In a robot wrist's gear train, this wheel takes the drive from a 12-tooth spur pinion of module 2.5, 20° pressure angle and profile shift +0.4, at a fixed centre distance of 102.5 mm. It passes 400 N m to its shaft, and 1,000 N m at peak, in both directions, at up to 66 rpm in oil.

Levels count from a shoulder on its shaft. From there the seat is 40.07 mm across and 27 mm long, with a 12×8×22 key whose top stands 23.5 mm from the axis. The driving pinion spans −1 to 27 mm. Behind the shoulder, another large gear ends at −2 mm and overlaps this one's radius. The cover leaves a radius of 93 mm. We can't grind tooth flanks, and the centres can't be adjusted, so the mesh must still turn freely after heat treatment. 1,500 a year.

A centre distance of 102.5 mm with 12 teeth of module 2.5 leaves 70 teeth, a step of 5.83 to 1. The pinion's shift of +0.4 keeps its few teeth from undercutting, so the wheel takes −0.4 and the distance stays. That makes it 178 mm over the tips, 4 mm clear of the cover.

It is a plain disc, 26 mm wide, so the pinion overlaps it by 1 mm at each side. At peak the teeth carry 1,000 / 0.0875 = 11.4 kN, which calls for 16MnCr5, hobbed and case-hardened. Each tooth is cut 0.06 mm thin, to leave room for growth and distortion in the quench.

The bore is ground to 40 mm. Shrunk on with 0.07 mm of interference, it presses at about 170 MPa and holds roughly 1.4 kN m at a friction of 0.15, with keyway and chamfers taken off, which is more than the peak. The keyway only backs this up, so it clears the key's top by 0.3 mm.

CAD program (FreeCAD, mm):

```python
"""Wheel 5B, with its axis on z. The shaft's shoulder, from which the brief counts its levels, is at z = 179, and they rise with z."""

import math
import FreeCAD as App
import Part
from FreeCAD import Vector

LEAD_IN = 0.8


def polar(radius, angle, z):
    return Vector(radius * math.cos(math.radians(angle)), radius * math.sin(math.radians(angle)), z)


class Gear:
    def __init__(self, module, teeth, z0, z1, shift=0, backlash=0.05):
        self.module = module
        self.teeth = teeth
        self.z0 = z0
        self.z1 = z1
        self.shift = shift
        self.backlash = backlash  # off each tooth as hobbed
        self.radius = module * teeth / 2
        self.tip = self.radius + module * (1 + shift)


MIDDLE_PLAY = 0.06
WHEEL_5B = Gear(2.5, 70, 179, 205, -0.4, MIDDLE_PLAY)


def teeth(gear):
    """The face of a 20 degree involute gear, with a tooth on +x."""
    pressure = math.radians(20)
    base, root = gear.radius * math.cos(pressure), gear.tip - 2.25 * gear.module
    thick = gear.module * (math.pi / 2 + 2 * gear.shift * math.tan(pressure)) - gear.backlash

    def half(radius):
        roll = math.acos(min(base / radius, 1))
        return math.degrees(thick / (2 * gear.radius) + math.tan(pressure) - pressure - math.tan(roll) + roll)

    foot, step, edges = max(base, root + 0.35 * gear.module), 360 / gear.teeth, []
    toe = half(foot) + math.degrees((0.1 if foot == base else 0.2) * gear.module / root)
    radii = [foot, foot + 0.45 * (gear.tip - foot), gear.tip]
    for k in range(gear.teeth):
        rise, fall = [[polar(r, k * step + side * half(r), gear.z0) for r in radii] for side in (-1, 1)]
        floor = [polar(root, k * step + toe, gear.z0), polar(root, (k + 1) * step - toe, gear.z0)]
        following = polar(foot, (k + 1) * step - half(foot), gear.z0)
        edges += [
            Part.Arc(*rise).toShape(),
            Part.makeLine(rise[2], fall[2]),
            Part.Arc(*fall[::-1]).toShape(),
            Part.makeLine(fall[0], floor[0]),
            Part.makeLine(floor[0], floor[1]),
            Part.makeLine(floor[1], following),
        ]
    return Part.Face(Part.Wire(edges))


BORE_5B = 40
KEY_5B = (12, 8)  # width, height


def keyway_top(bore, key):
    return bore / 2 + key[1] / 2 - 0.2


gear = WHEEL_5B
bore = BORE_5B
key = KEY_5B

wheel = teeth(gear).extrude(Vector(0, 0, gear.z1 - gear.z0))

# The bore, with a lead-in at both ends
profile = Part.makePolygon([
    Vector(0, 0, gear.z0),
    Vector(bore / 2 + LEAD_IN, 0, gear.z0),
    Vector(bore / 2, 0, gear.z0 + LEAD_IN),
    Vector(bore / 2, 0, gear.z1 - LEAD_IN),
    Vector(bore / 2 + LEAD_IN, 0, gear.z1),
    Vector(0, 0, gear.z1),
    Vector(0, 0, gear.z0),
])
wheel = wheel.cut(Part.Face(profile).revolve(Vector(0, 0, 0), Vector(0, 0, 1), 360))

# The keyway
keyway = Part.makeBox(keyway_top(bore, key), key[0], gear.z1 - gear.z0 + 31, Vector(0, -key[0] / 2, gear.z0 - 30))
wheel = wheel.cut(keyway)

result = wheel
Part.show(result)
```
